- Backbone of a drone's leg retract. Datum: the leg's hinge, x outboard, z up, y along the hinge.
- Two cheek plates carry the hinge, with inner faces at y = ±8. M3 screws at (x, z) = (-19, 29), (-39, 29) and (-39, 8); 3 mm dowels at (15.5, 29) and (-30, 8).
- Above, a mount plate at z = 32, with M3 screws at x = 4, and at x = -46, y = ±4.
- A lead screw runs along x at z = 19, in a flanged bush 8 mm outside whose flange seats at x = -27. A thrust bearing seats at x = -33. A landing pushes 1.3 kN inward on the bush.
- A motor plate at x = -58, with M3 screws at y = ±4, z = 8.
- The leg's lever swings up past the frame between x = -15 and 11, in two prongs 7.6 apart. Leg down, the top of its tail lies at z = 4, from x = -32 to -13, and is drawn up against this part.
- Outdoors; 80 a year.

Everything here must line up with the screw, so one solid piece holds bush, cheeks and motor. I profile it from 16 mm 6061 plate, which fills the space between the cheeks.

The outline is a bar along the top for the mount plate, a post for the screw's thrust, and a foot that carries the motor plate and serves as the lever's stop.

The post is 6 mm thick. Held by the bar above and the dowel below, it sees about 1,300 N x 7 x 11 / 18 = 5.6 N m. Across the bush's hole 8 x 6 mm is left, so the stress is about 120 MPa, under half of the alloy's yield.

Where the lever's prongs swing past, the bar is milled from both sides to 7 mm, which leaves 0.3 mm beside each prong. A round relief in the corner under the bar clears the bush's flange. The holes in the edges are drilled in a jig.

The model, in OpenSCAD:

```openscad
// Retract frame, drawn lying flat: x from the hinge as in the brief, y is the brief's z, and z = 8, the middle of the plate, is the brief's y = 0.

$fn = 96;
eps = 0.01;

DOWEL_FIT = 0.02;  // the seat of an m6 dowel is reamed so much under size
SCREW_Z = 19;
FRAME_T = 16;
ROOF = 32;
NOSE_X = 19.5;
CHEEK_SCREWS = [[-19, 29], [-39, 29], [-39, 8]];
CHEEK_DOWELS = [[15.5, 29], [-30, 8]];
CHEEK_DOWEL_D = 3;
POST_X = [-33, -27];
BAR_END = -51;
FRAME_END = -58;
BAR_Z = 26;
FOOT_Z = [4, 12];
FRAME_OUTLINE = [
    [NOSE_X, ROOF], [NOSE_X, BAR_Z], [POST_X[1], BAR_Z], [POST_X[1], FOOT_Z[0]], [FRAME_END, FOOT_Z[0]], [FRAME_END, FOOT_Z[1]],
    [POST_X[0], FOOT_Z[1]], [POST_X[0], BAR_Z], [BAR_END, BAR_Z], [BAR_END, ROOF]
];
WAIST_X = [-15.5, 11.5];  // the bar is narrow where the fork swings past it
WAIST_T = 7;
MOUNT_AT = [0, -46];
FRAME_SCREWS = [[4, 0], [MOUNT_AT[1], 4], [MOUNT_AT[1], -4]];
MOTOR_PLATE_SCREWS = [for (y = [-4, 4]) [y, (FOOT_Z[0] + FOOT_Z[1]) / 2]];
MOTOR_PLATE_DEEP = 9;
THRUST_BUSH = [4, 8, 8, 12, 2];  // bore, outside, length, flange, its thickness
MILL_R = 2.2;

module waist_outline() {
    translate([WAIST_X[0], BAR_Z - 1])
        square([WAIST_X[1] - WAIST_X[0], ROOF - BAR_Z + 2]);
}

// fills an inner corner at the origin, open towards -x and +y
module corner_fillet() {
    difference() {
        translate([-MILL_R, -eps])
            square([MILL_R + eps, MILL_R + eps]);
        translate([-MILL_R, MILL_R])
            circle(MILL_R);
    }
}

module frame_outline() {
    difference() {
        union() {
            polygon(FRAME_OUTLINE);
            translate([POST_X[0], FOOT_Z[1]])
                corner_fillet();
            translate([POST_X[0], BAR_Z])
                mirror([0, 1])
                    corner_fillet();
        }
        translate([POST_X[1] + 1.8, BAR_Z - 1])  // corner relief, clear of the bush's flange
            circle(MILL_R);
    }
}

module frame() {
    difference() {
        linear_extrude(FRAME_T)
            frame_outline();

        for (z = [-eps, (FRAME_T + WAIST_T) / 2])
            translate([0, 0, z])
                linear_extrude((FRAME_T - WAIST_T) / 2 + eps)
                    waist_outline();

        for (p = CHEEK_SCREWS)
            translate([p[0], p[1], -eps])
                cylinder(d = 3, h = FRAME_T + 2 * eps);

        for (p = CHEEK_DOWELS)
            translate([p[0], p[1], -eps])
                cylinder(d = CHEEK_DOWEL_D - DOWEL_FIT, h = FRAME_T + 2 * eps);

        translate([POST_X[0] - eps, SCREW_Z, FRAME_T / 2])
            rotate([90, 0, 90])
                cylinder(d = THRUST_BUSH[1], h = POST_X[1] - POST_X[0] + 2 * eps);

        for (p = FRAME_SCREWS)
            translate([p[0], SCREW_Z, FRAME_T / 2 + p[1]])
                rotate([-90, 0, 0])
                    cylinder(d = 3, h = ROOF - SCREW_Z + eps);

        for (p = MOTOR_PLATE_SCREWS)
            translate([FRAME_END - eps, p[1], FRAME_T / 2 + p[0]])
                rotate([90, 0, 90])
                    cylinder(d = 3, h = MOTOR_PLATE_DEEP + eps);
    }
}

frame();
```
